Inside every free roller of a walker's omni wheels there is a stiff core, and this note covers that core alone. A polyurethane tread is moulded and bonded onto it. The tread is a barrel 57 mm long, 32 mm across at the middle and 21.8 mm at its ends. The mould has to grip the core outside the tread at both ends.

Take the roller's middle as datum. A flanged bronze bush is pressed into each end: 12 mm outside, 5 mm deep, with a flange 14 mm across and 1 mm thick. The bushes run on a fixed 6 mm pin. The wheel's lugs stand 61.5 mm apart, and the roller must turn freely between them.

Up to 0.8 kN may press on one roller. A wheel set takes many, so we need 150 a year.

The core is a plain sleeve, which suits 6061-T6 tube: ream it for the bushes, part it off and face the second end. At 150 a year that is quick bar work.

Length comes first. With two 1 mm flanges a 59 mm core makes 61 mm, which leaves 0.5 mm between the lugs. It also stands 1 mm out of the tread at each end, where the mould holds it.

The bore is 12 mm right through for both bushes. The outside is 16 mm, so the wall is 2 mm and the tread keeps 2.9 mm of polyurethane at its thin ends and 8 mm at the crown. A thicker core would take rubber from the ends, where it is scarcest.

With 0.8 kN at the middle and 54 mm between the bushes, bending is 10.8 N m, or about 39 MPa in this section. Small chamfers at the bore lead the bushes in.

The part in OpenSCAD (millimetres):

```openscad
// Roller core.

$fn = 96;

core_d = 16;
core_l = 59;  // the tread is moulded on it
bush_d = 12;
chamfer = 0.3;

module core_section() {
    bore = bush_d / 2;
    r = core_d / 2;
    half = core_l / 2;
    polygon([
        [bore + chamfer, -half],
        [r, -half],
        [r, half],
        [bore + chamfer, half],
        [bore, half - chamfer],
        [bore, -half + chamfer]
    ]);
}

rotate_extrude() core_section();
```
